The tail of our underwater vehicle is flooded and heavy, and needs at least 0.5 kg of lift, placed high. It dives to 100 m. Fifty a year.

Measure from the hull's axis, and aft from the tail's front joint. The room runs from a charging socket at 56.5 mm to a tunnel wall at 118 mm. At its tighter aft end the fairing's inside is an ellipse, about 77 mm to each side and 87 mm up. A boss overhead limits the height to 82 mm. Thruster sockets jut in from both sides to 64 mm from the axis, between 10.5 mm above and below it, and cables with fat plugs need room beside and under them.

Two M4 inserts face forward at 116 mm, 24 mm to each side and 40 mm up. A cable with a 15 mm plug must run forward through the block, 6.5 mm above the axis.

Lift needs volume, so I fill the top and hang a stem between the sockets. The upper part is a piece of a 76 mm radius circle centred 5 mm above the axis. It tops out at 81 mm and stops at 13 mm, clear of the sockets. The stem is 72 mm wide and reaches 45 mm below the axis, which leaves 28 mm to each socket for the cables.

At 59 mm long the block holds about 0.69 litres. In rigid closed-cell foam of 200 kg/m³ that lifts 0.69 x (1.025 - 0.2) = 0.57 kg. The grade is good for 30 bar, three times the pressure at 100 m.

Two 5 mm holes take long M4 screws, and a 16 mm hole passes the plug. Corners are rounded to 9 mm. The outline is the same all the way through, so it is milled from plate in one setting.

The part in build123d (millimetres):

```python
"""Foam block. It fills the top of the tail; its stem hangs between the thruster sockets.

The origin lies on the hull's axis at the block's aft end, 116 mm behind the tail's front joint; z runs forward and y up.
"""

from build123d import *

MOTOR_KIND = (3, 10, 1, 15)
FOAM_L = 59
FOAM_R = 76
FOAM_UP = 5
FOAM_SHOULDER = 13
FOAM_STEM = (72, -45)
FOAM_ROUND = 9
FOAM_BOLTS = [(-24, 40), (24, 40)]
FOAM_HOLE = 5
TUNNEL_THRUSTER_Z = -54
LEAD_Z = 60.5
PLUG_WAY_D = MOTOR_KIND[3] + 1  # a lead comes out through it with its plug on
FOAM_LEAD_AT = (0, TUNNEL_THRUSTER_Z + LEAD_Z)

wide, bottom = FOAM_STEM
with BuildPart() as block:
    with BuildSketch() as outline:
        with Locations((0, FOAM_UP)):
            Circle(FOAM_R)
        with Locations((0, FOAM_SHOULDER)):
            Rectangle(2 * FOAM_R, 2 * FOAM_R, align=(Align.CENTER, Align.MAX), mode=Mode.SUBTRACT)
            Rectangle(wide, FOAM_SHOULDER - bottom, align=(Align.CENTER, Align.MAX))
        fillet(outline.vertices().filter_by_position(Axis.Y, bottom, FOAM_SHOULDER + 1), FOAM_ROUND)
    extrude(amount=FOAM_L)
    with Locations(*FOAM_BOLTS):
        Hole(FOAM_HOLE / 2)
    with Locations(FOAM_LEAD_AT):
        Hole(PLUG_WAY_D / 2)

result = block.part
```
